A generator's voltage regulator is a circuit board potted in resin, on the alternator's end, under a round cover. It needs a tray to pour the resin into and to fix it by. Datum: the alternator's axis, y up.
- Board: 1.6 mm thick, the part of a 67 mm radius disc below y = -20. It has 8.2 mm holes at (-50, -29), (50, -29) and (0, -58), and solder joints underneath.
- Posts: tapped M4 at the same three places, 8.3 mm across at the top.
- Resin: at least 5 mm over the board. A trimmer 10 mm high must stay adjustable, and the screws must come out later.
- Room: the cover's inside has a 75 mm radius; a rectifier's edge is at y = -14.25.
- Heat: up to 83 °C on the board's copper. Shaking, damp air.
- 20,000 a year.

The tray is injection moulded in PBT with 30% glass, which stands the board's 83 °C. It follows the board's outline with 0.6 mm of play and 1.6 mm walls. At the rim that puts its straight edge at y = -17.6, clear of the rectifier, and its round edge at about 69.4 mm radius, inside the cover.

Three hollow bosses, 7.8 mm across, rise through the board's holes to the rim. The M4 screws run inside them, so the resin never reaches the screws and the regulator can be taken off. A wider step round each boss holds the board 2.2 mm off the floor, which leaves room for the solder joints and lets resin flow under.

The rim is 12.4 mm high. Filled to 1 mm below it, the resin is 6 mm deep over the board, and the trimmer stands 4 mm out of it. Outer and inner walls have 1 degree of draft and open upward, so the tray needs no slides in the mould.

CAD program (CadQuery, mm):

```python
"""Regulator case, drawn lying as it is filled: x and y are the brief's, and up is z, along the alternator's axis from the tray's underside."""

import cadquery as cq

CLEAR = {4: 4.5, 5: 5.5, 6: 6.6, 8: 9}  # holes for bolts
BOARD_R = 67
BOARD_EDGE = -20
BOARD_SCREWS = [(-50, -29), (50, -29), (0, -58)]
TRAY_WALL = 1.6
TRAY_PLAY = 0.6
TRAY_SEAT = 3.8
TRAY_H = 12.4
TRAY_BOSS = 7.8
BOARD_HOLE = 8.2


def rod(d, z0, z1, places, draft):
    """Cylinders from z0 to z1, d across at z0 and narrowing by the draft."""
    return (
        cq.Workplane("XY", origin=(0, 0, z0))
        .pushPoints(places)
        .circle(d / 2)
        .extrude(z1 - z0, taper=draft)
    )


def board_form(grow, z0, z1, draft):
    """The regulator's outline, a segment of a circle, widening upward by the draft."""
    slab = (
        cq.Workplane("XY", origin=(0, 0, z0))
        .center(0, BOARD_EDGE + grow - BOARD_R)
        .rect(3 * BOARD_R, 2 * BOARD_R)
        .extrude(z1 - z0, taper=-draft)
    )
    return rod(2 * (BOARD_R + grow), z0, z1, [(0, 0)], -draft).intersect(slab)


def tray_room():
    return (
        board_form(TRAY_PLAY, TRAY_WALL, TRAY_H, 1)
        .cut(rod(BOARD_HOLE + 2, TRAY_WALL, TRAY_SEAT, BOARD_SCREWS, 1))  # the board lies on these
        .cut(rod(TRAY_BOSS, TRAY_WALL, TRAY_H, BOARD_SCREWS, 0.6))
    )


case = (
    board_form(TRAY_PLAY + TRAY_WALL, 0, TRAY_H, 1)
    .cut(tray_room())
    .cut(rod(CLEAR[4], 0, TRAY_H, BOARD_SCREWS, 0.5))
)

result = case
```
